Something has to stop a toy's axle from sliding sideways in its wooden frame. One such stop sits just inside each of the two side plates.

- Axle: plain 2.0 mm steel, turning with the stop.
- Side plate: flat wooden face with a 2.2 mm bearing hole.
- A child slides the stops along the axle by hand until about 0.5 mm of end play is left, and may need to correct them. They must then stay put.
- Side load: the toy's weight, 1.1 N, when it lies on its side, and more when it is knocked.
- No torque passes through it.
- Room: 11 mm along the axle before the next part.
- Runs dry against the wood.
- 200,000 a year.

This part has to move under a hand and stay put afterwards, so the grip should be moderate. I mould it in HDPE, which is soft, slides well on wood and needs no grease.

The bore has six crush ribs, 0.2 mm wide, on a 1.9 mm circle, with 2.05 mm between them. I estimate about 30 N to slide it. That is easy enough to correct, and far above the 1.1 N side load. The 0.3 mm lead-in at both mouths means it can go on either way round.

At 5 mm outside diameter, the ring is much wider than the 2.2 mm bearing hole, so it can't be drawn in, and it has 1.25 mm of flat face all round to run on the wood. A length of 3 mm gives fingers something to hold and keeps the ring square on the axle.

The model, in CadQuery:

```python
"""Collar."""

import cadquery as cq

GRIP_BORE, GRIP_ROOT_D, GRIP_RIB_W, COLLAR_RIBS = 1.9, 2.05, 0.2, 6
LEAD_IN = 0.3
COLLAR_D = 5
COLLAR_L = 3


def press_bore(bottom, top, ribs):
    """The bore that grips a 2 mm shaft by its crush ribs, with a lead-in at each mouth."""
    r = GRIP_BORE / 2
    rib_cuts = (
        cq.Workplane("XY", origin=(0, 0, bottom))
        .polarArray(r, 0, 360, ribs)
        .rect(r, GRIP_RIB_W)
        .extrude(top - bottom)
    )
    core = (
        cq.Workplane("XZ")
        .polyline([(0, bottom), (r + LEAD_IN, bottom), (r, bottom + LEAD_IN), (r, top - LEAD_IN), (r + LEAD_IN, top), (0, top)])
        .close()
        .revolve(360, (0, 0), (0, 1))
    )
    return (
        cq.Workplane("XY", origin=(0, 0, bottom))
        .circle(GRIP_ROOT_D / 2)
        .extrude(top - bottom)
        .cut(rib_cuts)
        .union(core)
    )


bore = press_bore(0, COLLAR_L, COLLAR_RIBS)
collar = cq.Workplane("XY").circle(COLLAR_D / 2).extrude(COLLAR_L).cut(bore)

result = collar
```
